Background: an underwater vehicle needs lift high up on each side, so that it stays upright. This piece gives the largest share.

Requirements:
- At least 2 N of net lift in fresh water, kept at 30 m depth.
- It stands on a flat shelf 10 mm thick. Two 4.5 mm holes in the shelf, 70 mm apart fore and aft, pass 4.2 mm tapping screws, 25 mm long, from below.
- Sideways, the side plate is 27 mm outboard of the screw line, and the hull's nearest band 33 mm inboard.
- From the midpoint between the screws, the heads of a thruster's screws begin 61 mm astern. Another float begins 59 mm ahead on the port side and 70 mm ahead on the other, and may touch.
- Four a year, with no money for moulds.

Lift at depth calls for a light solid that doesn't crush or soak. I take rigid closed-cell polyurethane of 200 kg/m³ and saw it, since a plain block needs no mould.

The room lengthwise allows 118 mm: it just meets the nearer float ahead and ends 2 mm short of the screw heads. A width of 46 mm leaves 4 mm to the side plate. With a height of 54 mm the volume is 0.293 litres, and the lift 0.293 x 0.8 x 9.81 = 2.3 N.

Underneath are two 3 mm pilot holes, 70 mm apart. The screws reach 15 mm into the foam; the holes are 20 mm deep, so the tips don't bottom. The four long edges are rounded to 1.5 mm, because sharp foam edges crumble.

CAD program (build123d, mm):

```python
"""Long float."""

from build123d import *

PILOT = {2.2: 1.9, 2.9: 2.5, 4.2: 3}
PORT, STARBOARD = -1, 1
SIDES = (PORT, STARBOARD)
FLOAT_W = 46
FLOAT_EDGE = 1.5
LONG_L = 118
LONG_H = 54
LONG_SCREW_GAP = 70
FLOAT_PILOT_DEPTH = 20
DOWN = (Align.CENTER, Align.CENTER, Align.MAX)
FLIP = Rot(180, 0, 0)


def blind_hole(d, depth):
    Cylinder(d / 2, depth, align=DOWN, mode=Mode.SUBTRACT)


LONG_FLOAT = (FLOAT_W, LONG_L, LONG_H, [s * LONG_SCREW_GAP / 2 for s in SIDES])


def float_block(w, length, h, screws):
    with BuildPart() as block:
        with BuildSketch(Plane.XZ):
            with Locations((0, h / 2)):
                RectangleRounded(w, h, FLOAT_EDGE)
        extrude(amount=length / 2, both=True)
        with Locations(*(Pos(0, y) * FLIP for y in screws)):
            blind_hole(PILOT[4.2], FLOAT_PILOT_DEPTH)
    return block.part


result = float_block(*LONG_FLOAT)
```
